A film carriage climbs a mast on rollers that run inside steel channels. Eight equal rollers are needed for each machine.

- Channel: 50 mm wide outside, 3 mm wall, powder coated inside. Its width varies by a few tenths.
- Each roller turns on a fixed steel bush, 13.96 mm across, between two shoulders 15.8 mm apart.
- It may touch only one side of the channel at a time.
- Running load: up to 300 N on a roller, at 76 mm/s.
- After an emergency catch of the carriage, the rollers are inspected and replaced if marked.
- No grease, since film and goods are close by. It should run quietly and spare the paint.
- 4000 a year.

Dry running on a painted track calls for plastic. PA6 slides on the steel bush without grease, so the roller needs no bearing of its own.

At 300 N the bore sees 300 / (14 x 15) = 1.4 MPa. The rim moves at 76 mm/s, which is only 25 mm/s at the bore, so heat and wear stay low.

- Outside diameter: 42.6 mm. The channel is 44 mm wide inside, and the 1.4 mm left clears the narrowest coated one. The roller then never touches both sides.
- Width: 15 mm, with 0.4 mm of play at each shoulder.
- Bore: 14.1 mm, 0.14 mm over the bush.
- The rim's edges have 1.5 mm chamfers.

It is turned from nylon rod and parted off the bar.

The model, in CadQuery:

```python
"""Guide roller."""

import cadquery as cq

RAIL = (50, 30, 3)
ROLLER_D, ROLLER_WIDTH, ROLLER_BORE, ROLLER_PLAY = RAIL[0] - 2 * RAIL[2] - 1.4, 15, 14, 0.4  # it clears the narrowest coated channel; play at each face

result = (
    cq.Workplane("XY", origin=(0, 0, ROLLER_PLAY))
    .circle(ROLLER_D / 2)
    .extrude(ROLLER_WIDTH)
    .edges("%CIRCLE")
    .chamfer(1.5)
    .faces(">Z")
    .workplane()
    .hole(ROLLER_BORE + 0.1)
    .edges("%CIRCLE")
    .edges(cq.selectors.RadiusNthSelector(0))
    .chamfer(0.5)
)
```
